Shaft for a brushless servo motor, 3000 rpm, 5,000 a year. Stations are from the mounting face, plus toward the output.

A pulley with an 8 mm bore needs 8 h6 out to +24, with a flat 7.5 across over the last 16.5, its run-out included. It pulls with 75 N at +15.75 and 15 N along the shaft; peak torque is 1.1 N m. Two 608 bearings (8 x 7) sit from -3 to -10 and from -98 to -105. The rear one must hold the shaft both ways. A rotor core with an 11 mm bore must sit firmly from -15 to -76.5, and a magnet carrier with a 10 H7 bore from -86.5 to -91.5. Both come on from the rear. At -113 to -114.6 a circuit board slides in sideways round the shaft, with a slot 8 wide. An encoder hub with a 5 mm bore sits from -118.5 to -123.8 and is set on a flat.

The belt load puts 93 N on the front bearing and bends the shaft with 75 x 22.25 = 1,670 N mm there. On 8 mm that is 33 MPa, plus 11 MPa of shear from 1.1 N m, so plain C45 is enough. It is turned, the flats are milled, and the journals and seats ground.

A collar, 12.4 across, stands between -10 and -15. The front bearing stops on one side of it and the rotor core on the other. From there rearward the diameters fall: 11, 10, 8, 7, 5, so each piece slides over the later seats. The core is tight on only the first 15 mm, at 11.03, and guided on 10.96 after that, which keeps the pressing short.

The carrier's 10.03 seat runs on to -98 and forms the rear bearing's shoulder; a circlip groove behind the bearing holds it the other way. The 7 mm neck clears the board's slot by 0.5 a side. Centre holes at both ends serve grinding and balancing.

The model, in CadQuery:

```python
"""Shaft. Origin level with the mounting face; both flats face +y."""

from math import radians, tan
import cadquery as cq

SHAFT_D = 8
SHAFT_OUT = 24
FLAT_L = 16.5
FLAT_DEPTH = 0.5
FLAT_RUN_OUT = 0.5
CENTRE_D, CENTRE_REAR_D = 3, 2
LEAD_IN = 0.3
PRESS = 0.03
SNUG = 0.02
SLIP = 0.04
BEARING_FIT = 0.008
BEARING_W = 7
FRONT_BEARING_Z = -10
REAR_BEARING_Z = -105
SHAFT_GROOVE_D = 7.6
SHAFT_GROOVE_W = 0.9
STACK_FRONT_Z = -16.5
CORE_BORE = 11
CORE_LIP_T = 1.5
CORE_GRIP = 15
COLLAR_D = 12.4
CARRIER_Z = -86.5
CARRIER_BORE = 10
NECK_D, NECK_Z, STUB_D, STUB_Z, STUB_FLAT_L, SHAFT_END_Z = 7, -107, 5, -118.5, 5, -123.8
COLLAR_Z = STACK_FRONT_Z + CORE_LIP_T


def lean(height, draft):
    return abs(height) * tan(radians(draft))


def half_section(points):
    """A (radius, z) outline to revolve."""
    return cq.Workplane("XZ").polyline(points).close()


def shaft_profile(stock=0):
    """(radius, z) from the output end back."""
    output, journal, groove = (SHAFT_D - BEARING_FIT) / 2 + stock, (SHAFT_D + BEARING_FIT) / 2 + stock, SHAFT_GROOVE_D / 2
    collar, grip, guide = COLLAR_D / 2, (CORE_BORE + PRESS) / 2 + stock, (CORE_BORE - SLIP) / 2 + stock
    carrier, neck, stub = (CARRIER_BORE + PRESS) / 2 + stock, NECK_D / 2, (STUB_D - SNUG) / 2 + stock
    front, rear, tip = FRONT_BEARING_Z + BEARING_W + 1, REAR_BEARING_Z + BEARING_W, 0.5
    return [(output - tip, SHAFT_OUT), (output, SHAFT_OUT - tip), (output, front), (journal, front - LEAD_IN), (journal, FRONT_BEARING_Z),
            (collar, FRONT_BEARING_Z), (collar, COLLAR_Z), (grip, COLLAR_Z), (grip, COLLAR_Z - CORE_GRIP), (guide, COLLAR_Z - CORE_GRIP - LEAD_IN),
            (guide, CARRIER_Z), (carrier, CARRIER_Z), (carrier, rear + LEAD_IN), (carrier - LEAD_IN, rear), (journal, rear),
            (journal, REAR_BEARING_Z), (groove, REAR_BEARING_Z), (groove, REAR_BEARING_Z - SHAFT_GROOVE_W), (journal, REAR_BEARING_Z - SHAFT_GROOVE_W),
            (journal, NECK_Z + tip), (neck, NECK_Z), (neck, STUB_Z), (stub, STUB_Z), (stub, SHAFT_END_Z + LEAD_IN), (stub - LEAD_IN, SHAFT_END_Z)]


front, rear = CENTRE_D / 2, CENTRE_REAR_D / 2
shaft = half_section(
    [(0, SHAFT_OUT - lean(front, 60)), (front, SHAFT_OUT), *shaft_profile(), (rear, SHAFT_END_Z), (0, SHAFT_END_Z + lean(rear, 60))]
).revolve(360, (0, 0, 0), (0, 1, 0))
for diameter, end, length in ((SHAFT_D, SHAFT_OUT, FLAT_L), (STUB_D, SHAFT_END_Z, STUB_FLAT_L)):
    flat = (
        cq.Workplane("XY")
        .box(2 * diameter, diameter, 2 * length)
        .edges("|X")
        .fillet(FLAT_RUN_OUT)
        .translate((0, diameter - FLAT_DEPTH, end))
    )
    shaft = shaft.cut(flat)

result = shaft
```
